Please design the contact through which our mower charges. It stands in an open bay in the mower's plastic chin, out in the rain. Measure from the floor of the bay, which is 10 mm deep; the contact mustn't stand out of it.

The dock's spring jaws slide over it from the front and grip a flat blade 1.5 mm thick and up to 8 mm high. They push it inwards with up to 20 N each time the mower docks, several times a day. The current is 5 A. Behind the floor, wall and boss together are 6 mm deep, and the slot through them can be cut to suit you. A lead 2.2 mm over its insulation is soldered on behind. Each mower has two, so 60,000 a year.

The jaws set the thickness at 1.5 mm, so this is a flat stamping. Phosphor bronze conducts, solders and resists wear from daily docking. 5 µm of nickel protects it from rain.

The head is 7 mm high and fills the bay's 10 mm depth. Its front corners are rounded to 2.5 mm, which leads the jaws on in height only. Behind it the blade steps down to a 5 mm tail. The two 1 mm shoulders rest on the bay's floor and take the push: beside the 5.1 mm slot they bear on 2 × 0.95 × 1.5 mm², and 20 N on that is 7 MPa, which plastic stands. The joint in the slot then doesn't have to carry it. It does have to hold the contact when the mower leaves and the jaws drag it outwards, so the tail is glued into a slot of 5.1 × 1.6 mm. Even 20 N on 2 × (5 + 1.5) × 6 = 78 mm² is only 0.26 MPa.

The tail is 14 mm long, so 8 mm stands out behind the boss, with a 1.8 mm hole for the lead. Beside that hole 3.2 × 1.5 = 4.8 mm² is left, about 1 A/mm² at 5 A, so it stays cool.

Across its thickness a square front edge could catch and scrape the jaws instead of spreading them. So that edge has a bevel on both faces, 0.4 mm deep and 1 mm long, coined before the outline is cut. It thins the edge to 1.5 − 2 × 0.4 = 0.7 mm, which enters jaws that stand further apart than that and spreads them to 1.5 mm. Behind it 9 mm of the head stay flat for their grip.

The part in FreeCAD (millimetres):

```python
"""Charging contact. x runs inwards from its front edge, so the bay's floor is at x = 10; z runs through its thickness."""

import FreeCAD as App
import Part
from FreeCAD import Vector

BAY_DEPTH = 10
CONTACT = (24, 7, 1.5)
CONTACT_TAIL, CONTACT_EYE = 5, (20.5, 1.8)  # the step to the tail takes the dock's push
CONTACT_OUTLINE = [(0, CONTACT[1] / 2, 2.5), (BAY_DEPTH, CONTACT[1] / 2, 0), (BAY_DEPTH, CONTACT_TAIL / 2, 0), (CONTACT[0], CONTACT_TAIL / 2, 1)]
CONTACT_BEVEL = (1, 0.4)  # length and depth, on both faces of the front edge: it spreads the dock's jaws


def both(half):
    """The whole outline from its right half, where v runs across."""
    return [*half, *((u, -v, *r) for u, v, *r in reversed(half) if v)]


def prism(points, way):
    return Part.Face(Part.makePolygon([*points, points[0]])).extrude(way)


def make_charging_contact():
    length, depth = CONTACT_BEVEL
    contact = prism([Vector(u, v, 0) for u, v, _ in both(CONTACT_OUTLINE)], Vector(0, 0, CONTACT[2]))
    for u, _, r in CONTACT_OUTLINE:
        if r:
            corners = [
                e for e in contact.Edges
                if abs(e.CenterOfMass.x - u) < 1e-4 and abs(e.CenterOfMass.z - CONTACT[2] / 2) < 1e-4
            ]
            contact = contact.makeFillet(r, corners)
    for face, way in ((0, 1), (CONTACT[2], -1)):  # each wedge reaches past the blade, along the bevel's slope
        wedge = [(-length, face + way * 2 * depth), (2 * length, face - way * depth), (-length, face - way * depth)]
        contact = contact.cut(prism([Vector(x, -CONTACT[1], z) for x, z in wedge], Vector(0, 2 * CONTACT[1], 0)))
    eye = Part.makeCylinder(CONTACT_EYE[1] / 2, CONTACT[2], Vector(CONTACT_EYE[0], 0, 0))
    return contact.cut(eye)


result = make_charging_contact()
Part.show(result)
```
